- Takes the pull of the lines that hang from the roof to a moving welding head, so that their fittings don't carry it.
- Datum: the back face of the head's mounting plate, the beam's axis (x = 0), and the height of two M5 threads in that plate, at x = −130 and −90.
- Five lines, 6 mm thick, run level toward the head at that height, about 120 behind the plate, at x = −54, −35, 17, 35 and 53. Each sits in a rubber grip for a 12 mm hole in 3 mm sheet.
- A wire conduit comes down at x = 0, 95 behind the plate, in the same kind of grip.
- Keep free: x −57 to 80, as far as 60 behind the plate, for camera, fittings and bends.
- The two screws are turned from behind.
- Pull: 30 N in all.
- 12 a year.

Level lines need an upright lip and the conduit needs a flat shelf. One strip of 3 mm steel gives both: up from the screws, back as a shelf, and down again as the lip. The grips call for 3 mm sheet, so that sets the thickness. It is laser-cut, bent on the brake and zinc plated.

The shelf lies 23 mm above the screws. Beside the head it is cut back to 69 mm behind the plate, which leaves the camera and fittings open from above. Only an 85 mm wide root reaches the plate. There 30 N at 117 mm give 30 × 117 / 127 = 28 MPa, which is little for steel. The shelf is narrowest between the corner of that cut and the end of the lip, 39 mm. There 30 N at 74 mm give 30 × 74 / 59 = 38 MPa, the most in the part, and still little.

The lip stops at x = −70, so a key passes straight to both screws.

The root sits to the left of the lines, so their pull also twists it. The screws, 40 mm apart, share that at 30 × 113 / 40 = 85 N.

The part in build123d (millimetres):

```python
"""Hose bracket. A shelf behind the head, which takes the pull of the hanging lines off their fittings.

The origin is the laser's focus, on the beam's axis: the mounting plate's back face is at y = 41, and the two screws are at z = 457.
"""

from typing import NamedTuple
from build123d import *

UP = (0, 0, 1)
RIGHT = (1, 0, 0)
BACK = (0, 1, 0)
CUT = Mode.SUBTRACT
G18 = 9.73  # G1/8, ISO 228
PITCH = {3: 0.5, 4: 0.7, 5: 0.8, 6: 1, 8: 1.25, 10: 1.5, 12: 1, 16: 2, 20: 1.5, G18: 0.907}
CLEARANCE = {3: 3.4, 4: 4.5, 5: 5.5, 6: 6.6, 8: 9, 10: 11}
COUNTERBORE = {4: 8, 5: 9.5, 6: 11, 8: 14, 10: 17.5}
DECK_T = 1.5
HEAD_SQUARE = 50
MOUNT_T = 16
SHELF_X, SHELF_Y, SHELF_Z, SHELF_DROP = (-70, 80), (110, 160), 480, 38  # the hose bracket, from the focus
SHELF_ROOT_X, SHELF_SCREWS_X, GRIPS_Z, WIRE_GRIP_Y = (-145, -60), (-130, -90), 457, 136
GRIPS_X = {"gas": -54, "air": -35, "camera": 17, "upper water": 35, "lower water": 53}
BRACKET_T = 3
SKIN_T = 1.2
LEDGE_T = 1.5
BOX_WALL = 2.5
GROMMETS = {  # hole, wall, bore; the last four are slit, go on round their line and grip it
    "Port grommet": (40, LEDGE_T, 32), "Hose grommet": (50, LEDGE_T, 40), "Deck grommet": (50, DECK_T, 40), "Cable grommet": (12, DECK_T, 8),
    "Fibre grommet": (50, SKIN_T, 9), "Fibre grip": (20, BRACKET_T, 9), "Hose grip": (12, BRACKET_T, 6), "Lead grip": (10, BOX_WALL, 5),
}


class Holes(NamedTuple):
    """A row of a piece's hole table: kind is tap, clear, cone (countersunk), ream or plain; way points out of the face."""

    kind: str
    size: float
    points: list
    way: tuple
    depth: float
    blind: bool = False
    sink: float = 0
    runout: float = 1  # of the drill, beyond the reamer

    @property
    def drill(self):
        if self.kind == "tap":
            return round(self.size - PITCH[self.size] + 0.001, 1)
        return {"ream": round(self.size - 0.14, 1), "plain": self.size}.get(self.kind) or CLEARANCE[self.size]

    @property
    def drilled(self):
        """Depth of the drill's full diameter."""
        return self.depth + self.blind * {"tap": 3 * PITCH.get(self.size, 0), "ream": self.runout}.get(self.kind, 0)

    def section(self):
        """Radius and depth, from the mouth inward."""
        r, end = self.drill / 2, self.depth + 0.1 * (not self.blind)
        if self.kind == "tap":
            steps = [(self.size / 2, 0), (self.size / 2, end)]
        elif self.kind == "ream":
            steps = [(self.size / 2 + 0.3, 0), (self.size / 2, 0.3), (self.size / 2, end)]
        elif self.kind == "cone":
            steps = [(1.12 * self.size, 0), (r, 1.12 * self.size - r), (r, end)]
        elif self.sink:
            steps = [(COUNTERBORE[self.size] / 2, 0), (COUNTERBORE[self.size] / 2, self.sink), (r, self.sink), (r, end)]
        else:
            steps = [(r, 0), (r, end)]
        if self.blind and self.drilled > end:
            steps += [(r, end), (r, self.drilled)]
        return [(0, 0), *steps, (0, steps[-1][1] + 0.6 * r * self.blind)]


def facing(point, way):
    return Plane(origin=tuple(point), z_dir=tuple(way)).location


def drill(table):
    """Cuts a hole table into the piece that is being built."""
    for holes in table.values():
        outline = Wire.make_polygon([(r, 0, -depth) for r, depth in holes.section()])
        tool = Solid.revolve(Face(outline), 360, Axis.Z)
        add([tool.moved(facing(p, holes.way)) for p in holes.points], mode=CUT)


def block(x, y, z, mode=Mode.ADD):
    """A box between limits; one number is a width about 0."""
    limits = [sorted(v) if isinstance(v, tuple) else (-v / 2, v / 2) for v in (x, y, z)]
    with Locations(tuple((a + b) / 2 for a, b in limits)):
        Box(*(b - a for a, b in limits), mode=mode)


def folded(plane, middle, thickness):
    """A sheet's section about its middle line; each bend has one thickness as its inner radius."""
    with BuildSketch(plane) as sketch:
        with BuildLine() as line:
            FilletPolyline(*middle, radius=1.5 * thickness)
        trace(line.edges(), thickness)
    return sketch.sketch


def grid(xs, ys, zs):
    rows = [v if isinstance(v, (tuple, list, range)) else (v,) for v in (xs, ys, zs)]
    return [(x, y, z) for x in rows[0] for y in rows[1] for z in rows[2]]


def both(v, about=0):
    return (about - v, about + v)


MOUNT_BACK = HEAD_SQUARE / 2 + MOUNT_T
HOSE_BRACKET_HOLES = {
    "mount": Holes("clear", 5, grid(SHELF_SCREWS_X, MOUNT_BACK + BRACKET_T, GRIPS_Z), BACK, BRACKET_T),
    "hoses": Holes("plain", GROMMETS["Hose grip"][0], grid(list(GRIPS_X.values()), SHELF_Y[1] + BRACKET_T / 2, GRIPS_Z), BACK, BRACKET_T),
    "wire": Holes("plain", GROMMETS["Hose grip"][0], [(0, WIRE_GRIP_Y, SHELF_Z + BRACKET_T / 2)], UP, BRACKET_T),
}

t = BRACKET_T
y, low, start = MOUNT_BACK + t / 2, SHELF_Z - SHELF_DROP, SHELF_ROOT_X[0]
with BuildPart() as bracket:
    extrude(folded(Plane.YZ.offset(start), [(y, low), (y, SHELF_Z), (SHELF_Y[1], SHELF_Z), (SHELF_Y[1], low)], t), SHELF_X[1] - start, dir=RIGHT)
    block((SHELF_ROOT_X[1], SHELF_X[1]), (0, SHELF_Y[0]), (low, SHELF_Z + t), CUT)  # room for head and camera
    block((start, SHELF_X[0]), both(4 * t, SHELF_Y[1]), (low, SHELF_Z + t), CUT)  # the key passes here
    drill(HOSE_BRACKET_HOLES)

result = bracket.part
```
